- Purpose: close off the toothed belt drive on the side of a robot wrist, against fingers, dust and spatter.
- Datum: the wrist joint's axis on the flat cheek; x points toward the tool, z away from the cheek.
- Cheek: 62 mm radius about the axis, 0.35 mm less at its face through the casting's draft, then straight sides 124 mm apart back to x −200. The forearm's skin begins 1 mm beyond and is rounded: it reaches z 39 in the middle, z 32 at y ±50 and z 24 at y ±55.
- Threads in the cheek: four M4, 9 mm deep, at x −70 and −150, y ±54.
- Under the cover: a reducer flange 107 mm across, with screw heads up to z 15; pulleys 62 mm across at x 0 and 43 mm at x −150, with screw heads up to z 37.
- Also under it: a motor plate from x −195 to −105, 94 mm wide, which can shift 0.75 mm any way in its screw holes when the belt is tensioned.
- The cover comes off for belt changes. Loads are knocks from a hose pack.
- Quantity: 12 a year.

A tray with the cheek's own outline covers everything and leaves no ledge along its sides for the hose pack to catch. It is drawn 0.5 mm inside the 62 mm radius, of which the casting's draft leaves 0.15 mm at the face.

It is printed in PA12 powder: a mould wouldn't pay for twelve a year. The wall is 2.5 mm. At 42 mm deep overall it has 39.5 mm inside, which clears the pulley screws by more than 2 mm.

Four solid posts stand over the threads and merge with the side walls, so the screws clamp the posts and don't bend the roof. The heads sit in recesses 4 mm deep.

The outer edge is rounded by 4 mm, except at the back, where it faces the forearm's skin and stays square. A straight back would leave a ledge there that the hose pack can catch, 3 mm above the skin in the middle and about 14 mm proud of it at the corners. So the last 40 mm, behind the posts, slope down to z 39, and their corners open out from 4 mm radius to 34 mm. The back edge is then level with the skin in the middle, 1.5 mm below it at y ±50 and 1 mm above it at y ±55. Lower down the sides stay flush with the cheek and, like its own back edge, stand about 2 mm proud of the skin: drawing them in would only bare a ledge on the cheek. The wall of the slope is 2.3 mm or more.

The tight spot is the motor plate: the posts at x −150 pass it by 0.5 mm. The plate can shift 0.75 mm sideways, so it must be set central between the posts when the belt is tensioned, or the cover won't seat.

CAD program (CadQuery, mm):

```python
"""Belt cover."""

import cadquery as cq


def corners(wide, high, x=0, y=0):
    return [(x + i * wide / 2, y + j * high / 2) for i in (-1, 1) for j in (-1, 1)]


CLEAR = {3: 3.4, 4: 4.5, 5: 5.5, 6: 6.6, 8: 9, 10: 11, 12: 13.5, 16: 17.5, 20: 22}
WRIST_BACK = 200
WRIST_COVER_SCREWS = corners(80, 108, -110)
SLOPE, SKIN_HIGH, SKIN_ROUND = 40, 39, 34  # length of the sloping back, and the height and corner radius that bring its end to the forearm's skin


def cheek_outline(less=0, back=WRIST_BACK):
    """The wrist from the side: round about the wrist joint's axis, square toward the forearm."""
    radius = 62 - less
    return (
        cq.Workplane("XY")
        .moveTo(0, radius)
        .lineTo(less - back, radius)
        .lineTo(less - back, -radius)
        .lineTo(0, -radius)
        .threePointArc((radius, 0), (0, radius))
        .close()
    )


def sloped_back(less, wall=0):
    """The back end, from the forearm's skin to the cover's full section; it reaches as far below z = 0 as above."""
    ends = (less - WRIST_BACK, SKIN_HIGH, SKIN_ROUND), (0.5 - WRIST_BACK + SLOPE, deep, 4)
    sections = [
        cq.Sketch()
        .rect(2 * (62 - less), 2 * (high - wall))
        .vertices()
        .fillet(radius - wall)
        .moved(cq.Location(cq.Vector(0, 0, x)))
        for x, high, radius in ends
    ]
    return cq.Workplane("YZ").placeSketch(*sections).loft(ruled=True)


deep = 42

part = (
    cheek_outline(0.5, WRIST_BACK - SLOPE)
    .extrude(deep)
    .faces(">Z")
    .edges("not <X")
    .fillet(4)
    .union(sloped_back(0.5))
)

# the back's lower half
part = part.cut(
    cq.Workplane("XY", origin=(SLOPE / 2 - WRIST_BACK, 0, -deep - 1))
    .rect(SLOPE + 20, 130)
    .extrude(deep + 1)
)

part = part.cut(cheek_outline(3, WRIST_BACK - SLOPE + 2.5).extrude(deep - 2.5))
part = part.cut(sloped_back(3, 2.5))

posts = (
    cq.Workplane("XY")
    .pushPoints(WRIST_COVER_SCREWS)
    .rect(12, 13)
    .extrude(deep - 2)
    .edges("|Z")
    .fillet(2)
)

result = (
    part.union(posts)
    .copyWorkplane(cq.Workplane("XY", origin=(0, 0, deep)))
    .pushPoints(WRIST_COVER_SCREWS)
    .cboreHole(CLEAR[4], 8.5, 4)
)
```
